A resin dryer's frame has an opening at its plain end that must be closed against hot parts, yet opened by one person without tools. Design the cover. Heights are from the rail under the opening, depths inward from the frame's face.

- Opening: 966 wide, 933 high. The cover's face lies 14 deep.
- A bar stands on the rail across the whole width: depth 23.5 to 28.5, height 25.
- A downward-open channel hangs at the top. Its pocket runs from depth 4 to 41, its roof is at 931 and its lips end at 883.
- Two bought snap-in pulls need cut-outs of 86.4 × 30.4.
- A magnet 36 × 26 × 13 is glued on behind, 300 left of the middle seen from outside, 43 up. Its rear face must lie 28.5 deep.
- Lifting force: 150 N at most.
- Indoors, about 10 K over room temperature.
- 50 a year.

The cover has to hold by its own weight and come off by lifting, so the channel and the bar do the work of fasteners.

It is laser-cut from 1.5 mm DC01 sheet and folded, with 25 mm flanges at the sides and top. The sheet puts the magnet's seat at 14 + 1.5 = 15.5, as the switch needs. At 962 wide it has 2 mm of play a side.

The height of 895 settles the motion. Seated, the top stands 12 mm inside the channel's lips. Lifted 36 mm, it meets the roof. What hung behind the bar is then 25 mm above it, and the foot can swing out.

Each side flange is notched over the bar. The part behind the bar reaches 11 mm below its top and has a sloped lead, so the falling panel draws itself home.

The pulls sit 506 apart and 296 up. The panel weighs about 10.8 kg, or 106 N.

CAD program (CadQuery, mm):

```python
"""End panel. It stands on the rail at z = 0; y points inward from its face, which lies 14 deep in the frame."""

import cadquery as cq

BOTH = (1, -1)
WIDTH = 1220
POST_W = 127
RAIL_H = 152
TIER = 1085
END_OPENING = WIDTH - 2 * POST_W
OPENING_H = TIER - RAIL_H
SLIP = 0.4  # play between the notch and each face of the bar
PANEL_GAP = 2
PANEL_T, PANEL_D = 1.5, 25
PANEL_LIFT = 36
STRIP_T = 2
END_PANEL_W = END_OPENING - 2 * PANEL_GAP
PANEL_H = OPENING_H - STRIP_T - PANEL_LIFT
LEDGE_T, LEDGE_H, LEDGE_BACK, HOOK_Z = 5, 25, 12, 14
PULL_Z = 296
PULL_CUT = (86.4, 30.4)
END_PULL_PITCH = 506

w = END_PANEL_W
pull_pitch = END_PULL_PITCH

shoulder = PANEL_H - 3 * PANEL_T
on_floor = (True, False, False)

# face and side flanges
inside = (
    cq.Workplane("XY", origin=(0, PANEL_T, 0))
    .box(w - 2 * PANEL_T, PANEL_D - PANEL_T, shoulder, centered=on_floor)
    .edges("|Z and <Y")
    .fillet(PANEL_T)
)
sheet = (
    cq.Workplane("XY")
    .box(w, PANEL_D, shoulder, centered=on_floor)
    .edges("|Z and <Y")
    .fillet(2 * PANEL_T)
    .cut(inside)
)

# top flange, between the side bends
top_w = w - 6 * PANEL_T
under_top = (
    cq.Workplane("XY", origin=(0, PANEL_T, shoulder))
    .box(top_w, PANEL_D - PANEL_T, 2 * PANEL_T, centered=on_floor)
    .edges("|X and <Y and >Z")
    .fillet(PANEL_T)
)
top = (
    cq.Workplane("XY", origin=(0, 0, shoulder))
    .box(top_w, PANEL_D, 3 * PANEL_T, centered=on_floor)
    .edges("|X and <Y and >Z")
    .fillet(2 * PANEL_T)
    .cut(under_top)
)
sheet = sheet.union(top)

# hooks in the side flanges
front, back = LEDGE_BACK - LEDGE_T / 2 - SLIP, LEDGE_BACK + LEDGE_T / 2 + SLIP
hooks = (
    cq.Workplane("YZ")
    .polyline([
        (front, 0),
        (PANEL_D, 0),
        (PANEL_D, HOOK_Z),
        (back + 6, HOOK_Z),
        (back, LEDGE_H + 1),
        (front, LEDGE_H + 1),
    ])
    .close()
    .extrude(w, both=True)
)

# pull openings in the face
pulls = (
    cq.Workplane("XZ")
    .pushPoints([(s * pull_pitch / 2, PULL_Z) for s in BOTH])
    .rect(*PULL_CUT)
    .extrude(-PANEL_T)
)

result = sheet.cut(hooks).cut(pulls)
```
